We need the threaded, hand-turned part of a solvent bottle cap, 10,000 a year. It screws onto a GL45 glass neck (cap thread 45.3 mm major, 42.6 minor, 4 pitch, one start, right hand) and turns round a still PTFE insert.

Heights from the glass rim, cap tight. You press down on the insert's 42 mm flange, its top at 3 mm. Above are a 36.3 mm neck and a 38 mm head, underside at 7.35 mm. The head goes through your part once, from below, then must hold 10 N. A 1.5 mm O-ring, 37 mm across its centre line, lies between it and your top. Loose, leave 0.3 to 0.6 mm of end play.

The neck thread starts at −2 mm, the bottle's shoulder at −24 mm. Hand torque, 2.9 N m, puts 320 N on the flange. Maximum diameter 60 mm. 121 °C steam, cap loose.

Thread, grip and a snap opening in one piece, at 10,000 a year, suit injection moulding. Polypropylene stands the steam and can stretch once over the head.

Between flange and head there is 4.35 mm. Less the O-ring and 0.45 mm of play, that leaves a 2.4 mm shoulder. At 320 N it bends at about 6.6 MPa where it meets the wall, well under PP's yield of about 30.

The opening is 36.8 mm: 0.5 mm of running clearance on the neck and 0.6 mm a side behind the head. A 38 mm cone below spreads it during the snap, at 90 °C. Its top edge is rounded by 0.2 mm, where the O-ring runs.

The skirt reaches 20.6 mm below the rim, clear of the bottle's shoulder. Outside, 40 flutes give grip above a smooth 54 mm band. The 0.6° draft lets the cavity lift off, and 16 notches in the rim hold the collar while the core unscrews.

The model, in CadQuery:

```python
"""Collar, open end down: z = 0 is its lower end, and the glass rim stands at z = 20.6 with the cap tight."""

from math import radians, sqrt, tan

import cadquery as cq

COLLAR_H, DRAFT = 26, 0.6
BAND_D, BAND_H, BAND_R = 54, 6, 0.3
SHOULDER_D, SHOULDER_R = 52.5, 1.5
FLUTES, FLUTE_ROOT_D, FLUTE_R = 40, 50.8, 2.4
RIB_R, RIB_FOOT_R = 0.6, 0.3
THREAD_D = 45.3
THREAD_Z = 8
MOUTH_D = 47.5  # leads the bottle's neck in and keeps the band's wall even
NOTCHES, NOTCH_D, NOTCH_W, NOTCH_H = 16, 51, 3, 1.5  # in the rim: they hold the collar while its core unscrews
NOTCH_DRAFT, NOTCH_R = 5, 0.6
SHOULDER_T, CEILING_R = 2.4, 1  # leaves a GL45 cap's depth of 23.6
OPENING_D, OPENING_R = 36.8, 0.2  # the insert's head snaps through from below, once, with the collar warmed to 90 C
LEAD_D, LEAD_H = 38, 1.6  # the cone that spreads the opening over the head
CEILING_Z = COLLAR_H - SHOULDER_T


def lean(height):
    return height * tan(radians(DRAFT))


def make_collar_room():
    """The inside of the collar: mouth, thread, thrust face and opening."""
    return (
        cq.Workplane("XZ")
        .moveTo(0, 0)
        .lineTo(MOUTH_D / 2, 0)
        .lineTo(MOUTH_D / 2 - lean(BAND_H), BAND_H)
        .lineTo(THREAD_D / 2, THREAD_Z)
        .lineTo(THREAD_D / 2, CEILING_Z - CEILING_R)
        .tangentArcPoint((THREAD_D / 2 - CEILING_R, CEILING_Z), relative=False)
        .lineTo(LEAD_D / 2, CEILING_Z)
        .lineTo(OPENING_D / 2, CEILING_Z + LEAD_H)
        .lineTo(OPENING_D / 2, COLLAR_H)
        .lineTo(0, COLLAR_H)
        .close()
        .revolve(360, (0, 0, 0), (0, 1, 0))
    )


# Fluted grip
grip = (
    cq.Sketch()
    .circle(BAND_D / 2)
    .parray(FLUTE_ROOT_D / 2 + FLUTE_R, 180 / FLUTES, 360, FLUTES)
    .circle(FLUTE_R, mode="s")
    .reset()
    .vertices()
    .fillet(RIB_R)
    .reset()
)
collar = (
    cq.Workplane("XY", origin=(0, 0, BAND_H))
    .placeSketch(grip)
    .extrude(COLLAR_H - BAND_H, taper=DRAFT)
)

# Rounded shoulder
shoulder_x, shoulder_z = SHOULDER_D / 2 - SHOULDER_R, COLLAR_H - SHOULDER_R
shoulder = (
    cq.Workplane("XZ")
    .moveTo(shoulder_x, COLLAR_H)
    .threePointArc(
        (shoulder_x + SHOULDER_R * sqrt(0.5), shoulder_z + SHOULDER_R * sqrt(0.5)),
        (SHOULDER_D / 2, shoulder_z),
    )
    .lineTo(shoulder_x + 2 * SHOULDER_R, shoulder_z)
    .lineTo(shoulder_x + 2 * SHOULDER_R, shoulder_z + 2 * SHOULDER_R)
    .lineTo(shoulder_x, shoulder_z + 2 * SHOULDER_R)
    .close()
    .revolve(360, (0, 0, 0), (0, 1, 0))
)
collar = collar.cut(shoulder)

# Smooth band round the mouth
band = (
    cq.Workplane("XY")
    .circle(BAND_D / 2)
    .extrude(BAND_H, taper=DRAFT)
    .faces(">Z")
    .edges()
    .fillet(BAND_R)
)
collar = collar.union(band)
ledge = collar.faces("|Z").faces(">Z[1]").val()
collar = collar.newObject(ledge.innerWires()[0].Edges()).fillet(RIB_FOOT_R)

# Inside, with a rounded edge where the ring runs
collar = collar.cut(make_collar_room())
collar = collar.faces(">Z").edges(cq.selectors.RadiusNthSelector(0)).fillet(OPENING_R)

# Notches in the rim
notches = (
    cq.Workplane("XY")
    .polarArray((NOTCH_D - NOTCH_W) / 2, 180 / NOTCHES, 360, NOTCHES)
    .rect(NOTCH_W, NOTCH_W)
    .extrude(NOTCH_H, taper=NOTCH_DRAFT)
)
collar = collar.cut(notches)
collar = (
    collar.edges("%LINE")
    .filter(lambda edge: NOTCH_R < edge.Center().z < NOTCH_H + NOTCH_R)
    .fillet(NOTCH_R)
)

result = collar
```
